Turning a stainless M3 x 0.5 screw moves a small slide through this nut. The datum is the screw's axis at the slide's thrust face.

- The nut's upper end runs in a fixed slot, 5.2 mm wide, with its roof 2.6 mm above the axis.
- In the slide it passes a pocket 3.8 mm long and 6.4 mm wide, from 6.55 to 9.6 mm below the axis. The thrust face carries on below the pocket, to 17.8 mm under the axis.
- An M1.6 screw comes through the thrust face 8.1 mm below the axis, and reaches 2.7 mm beyond it.
- Stops at the axis, one on each side, stand 18.5 mm apart. The travel between them must be 15 mm. The stop on the thrust face's side is a collar on the screw, whose full thread ends 1 mm short of it. The screw's tip ends 0.3 mm short of the other stop.
- Load: 5 N of slide drag, and 220 N when the screw is forced against a stop. That thrust must not reach the slide.
- 200 a year, for indoor use with light grease.

The stops settle the length: 18.5 mm less 15 mm of travel leaves 3.5 mm. Both stops meet the nut's own faces beside the thread, so the 220 N of a forced screw stays between screw, nut and stop. Against the collar, the last 1 mm of the nut has no thread to hold, so five turns of M3 carry the load. That is about 15 MPa of shear (220 N over π x 2.5 x 2.5 x 0.75 mm²), which is little for phosphor bronze.

Phosphor bronze runs well on stainless steel. The shape is a plain milled block with two threads, 4.6 mm wide. It clears the fixed slot by 0.3 mm on each side and at the roof.

The drive acts 8.1 mm above the fixing screw and tries to tip the nut. The block therefore runs on down to 12.5 mm below the axis, so that its heel bears on the thrust face under the pocket. When the drive pulls away from that face, the M1.6 screw sees 2.8 times the drag (12.5 over 4.4 mm). A nut that ended at the pocket, 9.6 mm down, would make it 6.4 times. When the drive pushes toward the face, the heel doesn't help: the nut tips on the face's upper edge, 6.55 mm below the axis, and the screw sees 4.3 times the drag (6.55 over 1.53 mm). That is the larger load, about 21 N, or 17 MPa in an M1.6 screw.

The part in build123d (millimetres):

```python
"""Lead nut. Its heel bears on the slide's thrust face. Both end stops meet the nut itself, so that the screw's thrust stays off the slide.

The screw's axis is the x axis, and z is up. The thrust face is at x = 5.2, not at the origin.
"""

from dataclasses import dataclass
from math import radians, tan
from build123d import *

NX = (-1, 0, 0)
ON_FACE = (Align.CENTER, Align.CENTER, Align.MIN)
PITCH = {1.6: 0.35, 2: 0.4, 2.5: 0.45, 3: 0.5}  # ISO metric coarse
DRILL_POINT = 140


@dataclass(frozen=True)
class Bore:
    """A hole that starts at a point and runs into the piece."""

    at: tuple
    into: tuple
    d: float
    depth: float
    pitch: float = 0  # tapped
    blind: bool = False  # ends in the drill's point
    floor: bool = False  # ends on a flat floor or step
    reamed: bool = False
    sink: float = 0  # diameter of a 90 degree countersink
    counterbore: tuple = (0, 0)  # diameter, depth
    lead: float = 0  # chamfer at the mouth
    point: float = DRILL_POINT

    @property
    def core(self):
        return round(self.d - self.pitch, 2)

    @property
    def drilled(self):
        """Depth of the drill's full diameter."""
        return self.depth + 1.6 * self.pitch * self.blind

    @property
    def cones(self):
        """Diameter and depth of each 90 degree cone."""
        mouth = (self.counterbore[0] or self.d) + 2 * self.lead
        return [cone for cone, has in (((self.sink, self.counterbore[1]), self.sink), ((round(mouth, 2), 0), self.lead)) if has]

    @property
    def seat(self):
        """Where a screw's head bears."""
        return Plane(Vector(self.at) + Vector(self.into) * self.counterbore[1], z_dir=-Vector(self.into)).location


def tapped_through(at, into, d, depth, pitch=None, **more):
    return Bore(at, into, d, depth, pitch or PITCH[d], **more)


def point_length(d, angle=DRILL_POINT):
    return d / 2 / tan(radians(angle / 2))


def drill(bores):
    for bore in bores:
        with Locations(Plane(bore.at, z_dir=bore.into)):
            Cylinder(bore.d / 2, bore.depth, align=ON_FACE, mode=Mode.SUBTRACT)
            if bore.counterbore[0]:
                Cylinder(bore.counterbore[0] / 2, bore.counterbore[1], align=ON_FACE, mode=Mode.SUBTRACT)
            for d, depth in bore.cones:
                with Locations((0, 0, depth)):
                    Cone(d / 2, 0, d / 2, align=ON_FACE, mode=Mode.SUBTRACT)
            if bore.blind:
                Cylinder(bore.core / 2, bore.drilled, align=ON_FACE, mode=Mode.SUBTRACT)
                with Locations((0, 0, bore.drilled)):
                    Cone(bore.core / 2, 0, point_length(bore.core, bore.point), align=ON_FACE, mode=Mode.SUBTRACT)


def block(x, y, z, mode=Mode.ADD):
    with Locations((sum(x) / 2, sum(y) / 2, sum(z) / 2)):
        Box(*(abs(b - a) for a, b in (x, y, z)), mode=mode)


DOVETAIL_H = 2.4
DOVETAIL_FLOOR = 0.15
GROOVE_H = DOVETAIL_H + DOVETAIL_FLOOR
SHAFT_D = 3
X_SHOULDER = -4
X_SLIDER_BOTTOM = -9.6
NUT_L = 3.5
NUT_W = 4.6
NUT_Z = (-12.5, 2.3)
NUT_FACE = 5.2
X_FLOOR = X_SHOULDER - GROOVE_H
NUT_SCREW_Z = (X_FLOOR + X_SLIDER_BOTTOM) / 2
NUT_HOLES = [tapped_through((NUT_FACE, 0, 0), NX, SHAFT_D, NUT_L), tapped_through((NUT_FACE, 0, NUT_SCREW_Z), NX, 1.6, NUT_L)]

with BuildPart() as part:
    block((NUT_FACE - NUT_L, NUT_FACE), (-NUT_W / 2, NUT_W / 2), NUT_Z)
    drill(NUT_HOLES)

result = part.part
```
